The side rail of an engine cradle is a tube 100 mm wide and 150 mm high, and this piece closes its aft end and extends it, so that the rear cross member has something to butt against. Taking the rail's end, inner side and underside as datums, the cross member is a 100 x 100 mm tube that meets the inner side square, flush underneath, from 9 mm ahead of the rail's end to 91 mm behind it, and brings in up to 17 kN downward from a frame that pivots 181 mm behind the rail's end. A 20 mm thick lug, 100 mm high from the underside and centred 29 mm outboard, is welded on 90 mm behind the rail's end and carries a stowed brace; the cradle is used outdoors, and 80 of these pieces are needed a year.

A solid block is the simplest answer here. A tube stub would need its own cap before it could carry the lug, while a block closes the rail and gives both neighbours a face to weld to.

It is sawn from 150 x 90 mm S355 flat bar, welded and painted. The 150 mm matches the rail's height and the 90 mm is the length that the lug's position asks for.

The outer side is cut at 33.5 degrees. At the rail the block is 100 mm wide, and at the back 40 mm, just enough for the 20 mm lug at 29 mm. The slant takes off about 3 kg, and one slanted cut can part two blocks from the bar. What is left weighs 7.4 kg.

Stress is no issue: 17 kN acting 181 mm behind the rail's end bends the 100 x 150 mm section by about 8 MPa.

The model, in CadQuery:

```python
"""Rail end.

x runs outboard from the inner side, y along the height from its middle,
and z aft from a point 45 mm behind the rail's end.
"""

from math import radians, tan
import cadquery as cq

BEAM = (100, 150, 8)
END_BLOCK = 90

length = 70
end = -33.5

w, h = BEAM[1], END_BLOCK
mitre = h / 2 * tan(radians(end))

# Plan outline with the slanted outer side, extruded over the height
result = (
    cq.Workplane("XZ")
    .polyline([
        (0, -h / 2),
        (length - mitre, -h / 2),
        (length + mitre, h / 2),
        (0, h / 2),
    ])
    .close()
    .extrude(w / 2, both=True)
)
```
